- Job: enclose the brake and encoder behind a small motor's frame, and join the end plate to that frame.
- Datum: the frame's rear face on the shaft's axis; distances run rearward, heights up.
- Front: a 23.98 mm spigot enters 4 mm. Rear: the end plate sits at 33.5 mm, with a 23.95 mm spigot.
- The brake inside is 23.6 mm across.
- Two M3 tie screws pass at (−10.5, 10.5) and (10.5, −10.5). Two M2 screws from the end plate enter at (−11.5, −8) and (11.5, 8).
- Side access at −X: to a set screw at 13.9 mm, height 0, and a small plug at 6.5 mm, height 5. A thin plate with two M1.6 screws closes it.
- Outside: 28 mm square, in line with the frame.
- Load: 0.058 N m of brake torque.
- Dry room; 1,500 a year.

The same section runs through the whole length, and a year's need is 1,500 × 33.5 mm, about 50 m. That suits a hollow extrusion in 6063, cut to length, machined from three sides and anodised.

A 24 mm bore in a 28 mm square leaves thin sides and thick corners. Each face is recessed by 0.5 mm, so the wall is 1.5 mm at its middle. The screws go in the corners: the M3 clearance holes still have 1.2 mm to the bore.

The access window is 11.5 mm long and 13 mm high, centred 10 mm back and 1.5 mm up, so set screw and plug are both reached straight from the side. Around it a seat 1 mm deep takes the cover plate. It is open at the front, so the cutter can run out there.

The seat leaves only 1 mm of wall at mid-height, too little for a thread. I put the M1.6 holes 7.5 mm above and below, where the round bore leaves 3.6 mm.

The part in OpenSCAD (millimetres):

```openscad
// Brake housing. Its front face is at z = 0, on the shaft's axis. Z runs forward, so the brief's distances are negative here; Y is up.

$fn = 96;
eps = 0.01;

PITCH = 0.4;  // M2
CLEAR = 3.3;  // M3
POINT = 140;  // drill point
LEAD_IN = 0.3;
EDGE = 0.2;
SIZE = 28;
HALF = SIZE / 2;
CORNER = 3;
CORNER_R = 5;
RECESS = 0.5;
MOTOR_BORE = 24;
HOUSING_L = 33.5;
HOUSING_RECESS = 10.5;
TIE_OFFSET = 10.5;
TIE_HOLES = [[-TIE_OFFSET, TIE_OFFSET], [TIE_OFFSET, -TIE_OFFSET]];
END_M = 2;
END_HOLES = [[-11.5, -8], [11.5, 8]];
END_SCREW_DEPTH = 6;
ACCESS_L = 18.5;
ACCESS_W = 20;
ACCESS_R = 4.5;
ACCESS_DEPTH = 1;
ACCESS_M = 1.6;
ACCESS_HOLES = [[-3, 7.5], [-14.5, -7.5]];  // along the shaft, and up
ACCESS_WINDOW_MIDDLE = [-10, 1.5];
ACCESS_WINDOW = [11.5, 13];
ACCESS_WINDOW_R = 2.5;

function tap_drill(size) = size - PITCH;

// A blind hole leaves one and a half pitches under the tap.
function drill_depth(thread_depth) = thread_depth + 1.5 * PITCH + 0.05;

function drill_tip(diameter) = diameter / 2 / tan(POINT / 2);

function turn(p, a) = [p[0] * cos(a) - p[1] * sin(a), p[0] * sin(a) + p[1] * cos(a)];

// The solid of revolution of an outline of (diameter, z).
module turned(profile) {
    rotate_extrude()
        polygon([for (p = profile) [p[0] / 2, p[1]]]);
}

// A blind tapped hole with a countersunk mouth, from z = 0 down.
module tapped_hole(size, depth) {
    core = tap_drill(size);
    floor_z = -drill_depth(depth);
    turned([
        [0, eps], [size + 2 * (EDGE + eps), eps], [size, -EDGE], [size, -depth],
        [core, -depth], [core, floor_z], [0, floor_z - drill_tip(core)]
    ]);
}

// A through hole with countersunk mouths, from z = 0 down.
module through_hole(diameter, length, mouth = EDGE, far_mouth = 0) {
    bottom = -length - eps;
    far = far_mouth > 0
        ? [[diameter, far_mouth - length], [diameter + 2 * (far_mouth + eps), bottom]]
        : [[diameter, bottom]];
    turned(concat(
        [[0, eps], [diameter + 2 * (mouth + eps), eps], [diameter, -mouth]],
        far,
        [[0, bottom]]
    ));
}

// One side of the extruded section, anticlockwise: land, recess, land.
HOUSING_SIDE = [
    [HALF, CORNER - HALF],
    [HALF, -HOUSING_RECESS / 2],
    [HALF - RECESS, RECESS - HOUSING_RECESS / 2],
    [HALF - RECESS, HOUSING_RECESS / 2 - RECESS],
    [HALF, HOUSING_RECESS / 2],
    [HALF, HALF - CORNER]
];

// The sides, joined by shallow arcs across the corners.
module section() {
    steps = 16;
    sweep = asin(CORNER / sqrt(2) / CORNER_R);
    middle = HALF - CORNER / 2 - CORNER_R * cos(sweep) / sqrt(2);
    arc = [
        for (i = [1 : steps - 1])
            let (a = 45 - sweep + 2 * sweep * i / steps)
                [middle + CORNER_R * cos(a), middle + CORNER_R * sin(a)]
    ];
    polygon([for (a = [0 : 90 : 270]) for (p = concat(HOUSING_SIDE, arc)) turn(p, a)]);
}

module rounded_rectangle(size, r) {
    offset(r = r)
        square([size[0] - 2 * r, size[1] - 2 * r], center = true);
}

// A pocket from z = 0 down.
module pocket(size, r, depth) {
    translate([0, 0, -depth])
        linear_extrude(depth + eps)
            rounded_rectangle(size, r);
}

// On the access side: x along the shaft, y up, z out.
module on_side() {
    translate([-HALF, 0, 0])
        rotate([0, -90, 0])
            children();
}

difference() {
    translate([0, 0, -HOUSING_L])
        linear_extrude(HOUSING_L)
            section();

    through_hole(MOTOR_BORE, HOUSING_L, LEAD_IN, LEAD_IN);

    for (p = TIE_HOLES)
        translate(p)
            through_hole(CLEAR, HOUSING_L, EDGE, EDGE);

    for (p = END_HOLES)
        translate([p[0], p[1], -HOUSING_L])
            rotate([180, 0, 0])
                tapped_hole(END_M, END_SCREW_DEPTH);

    on_side() {
        // Seat of the access plate, open to the front
        pocket([2 * ACCESS_L, ACCESS_W], ACCESS_R, ACCESS_DEPTH);

        translate(ACCESS_WINDOW_MIDDLE)
            pocket(ACCESS_WINDOW, ACCESS_WINDOW_R, HALF / 2);

        for (p = ACCESS_HOLES)
            translate([p[0], p[1], -ACCESS_DEPTH])
                through_hole(ACCESS_M, HALF / 2 - ACCESS_DEPTH);
    }
}
```
